This is the bottom wall of a wash-down control cabinet. Cables enter through it, and the customer closes the entry with his own sealed plate on M4 screws.

Measure x from the middle, y back from the front plane and z up from the underside. The floor is welded between side walls whose inner faces are 297 apart and a back whose inner face is at y = 183.5. The inside radius of the rear corners is 1.5. At the front, the side walls end in mitred rims 20 wide. Sealing lips, 1.52 thick with inner faces 260 apart, run forward from these to y = -16. The floor must complete that frame, with the opening starting at z = 20.

Cables need at least 190 x 95. Stiffening rails will stand at x = ±124 and y = 165, and a socket for M4 nuts, 11 in outside diameter, must fit over the screws beside them. We make 200 a year.

The floor is 1.52 sheet in 304, to weld and wash like the walls round it. It is laser cut with its holes and folded twice, for the rim and the lip. At 296.56 wide it leaves 0.2 a side for the weld. The rear corners are rounded 1.52 to sit in the bends of the back.

The rim is mitred to meet the side rims. The lip is 263 wide, so it covers the ends of the side lips and gives the door's foam an unbroken edge.

The cable opening is 216 x 109 with corners of 25, centred at y = 92.5. Eight 4.3 holes surround it, at 117 to each side and 63 to front and back of its centre. They leave over 6 of flat land inside them for the plate's seal. The holes themselves lie outside that seal and go right through, so each screw also needs a sealing washer under its head or nut, against the floor, or wash water gets in round it. Their centres also lie at least 7 from the rails, and a socket of 11 outside diameter needs 5.5.

CAD program (OpenSCAD, mm):

```openscad
// Floor.

$fn = 96;

SHEET = 1.52;
BEND = 2 * SHEET;  // outside radius
SEAM_GAP = 0.2;  // at seams, mitres and corners, closed by the weld
WIDTH = 300;
DEPTH = 185;
RIM = 20;
LIP = 16;
CLEAR_W = WIDTH - 2 * RIM;
END_WALL_W = WIDTH - 2 * (SHEET + SEAM_GAP);  // roof and floor
FIXING_HOLE = 4.3;  // M4 close clearance, ISO 273
ENTRY_W = 216;
ENTRY_R = 25;
ENTRY_D = 109;
ENTRY_Y = DEPTH / 2;
ENTRY_HOLES_PITCH = [117, 63];  // eight, with over 6 of land for a gasket inside them

eps = 0.01;

function arc(centre, r, from, to, steps = 24) =
    [for (i = [0:steps]) let (a = from + (to - from) * i / steps) centre + r * [cos(a), sin(a)]];

// The points of a right half, followed by those of the left.
function symmetric(half) =
    concat(half, [for (i = [len(half) - 1:-1:0]) [-half[i].x, half[i].y]]);

// Section of the folded sheet: lip, rim and end wall.
module folded() {
    lip_bend = [SHEET - BEND, RIM - BEND];
    wall_bend = [BEND, BEND];
    polygon(concat(
        [[-LIP, RIM]],
        arc(lip_bend, BEND, 90, 0),
        arc(wall_bend, BEND - SHEET, 180, 270),
        [[DEPTH - SHEET, SHEET], [DEPTH - SHEET, 0]],
        arc(wall_bend, BEND, 270, 180),
        arc(lip_bend, BEND - SHEET, 0, 90),
        [[-LIP, RIM - SHEET]]
    ));
}

// End wall with rim and lip, set between the sides; its outer face is z = 0.
module make_roof() {
    mitre = [
        [WIDTH / 2 - BEND, -1],
        [WIDTH / 2 - BEND, BEND],
        [CLEAR_W / 2 + BEND, RIM - BEND],
        [CLEAR_W / 2 + BEND, RIM + 1]
    ];
    difference() {
        rotate([90, 0, 90])
            linear_extrude(END_WALL_W, center = true)
                folded();

        // rounded corners at the free edge
        for (side = [0, 1])
            mirror([side, 0, 0])
                translate([END_WALL_W / 2 - SHEET, DEPTH - 2 * SHEET, -eps])
                    linear_extrude(SHEET + 2 * eps)
                        difference() {
                            square(SHEET + eps);
                            circle(SHEET);
                        }

        // mitred ends of the rim
        translate([0, BEND, 0])
            rotate([90, 0, 0])
                linear_extrude(BEND + LIP + eps)
                    difference() {
                        translate([-WIDTH / 2, -eps])
                            square([WIDTH, RIM + 2 * eps]);
                        polygon(symmetric(mitre));
                    }

        // the lip ends flush with the side lips
        translate([0, -SHEET, 0])
            rotate([90, 0, 0])
                linear_extrude(LIP)
                    difference() {
                        square([WIDTH, 2 * RIM + 2 * eps], center = true);
                        square([CLEAR_W + 2 * SHEET, 2 * RIM + 2], center = true);
                    }
    }
}

// The floor's opening, and the screw holes for a gland plate.
module cable_entry() {
    translate([0, ENTRY_Y]) {
        offset(r = ENTRY_R)
            square([ENTRY_W - 2 * ENTRY_R, ENTRY_D - 2 * ENTRY_R], center = true);
        for (i = [-1:1], j = [-1:1])
            if (i != 0 || j != 0)
                translate([i * ENTRY_HOLES_PITCH.x, j * ENTRY_HOLES_PITCH.y])
                    circle(d = FIXING_HOLE);
    }
}

difference() {
    make_roof();
    translate([0, 0, -eps])
        linear_extrude(SHEET + 2 * eps)
            cable_entry();
}
```
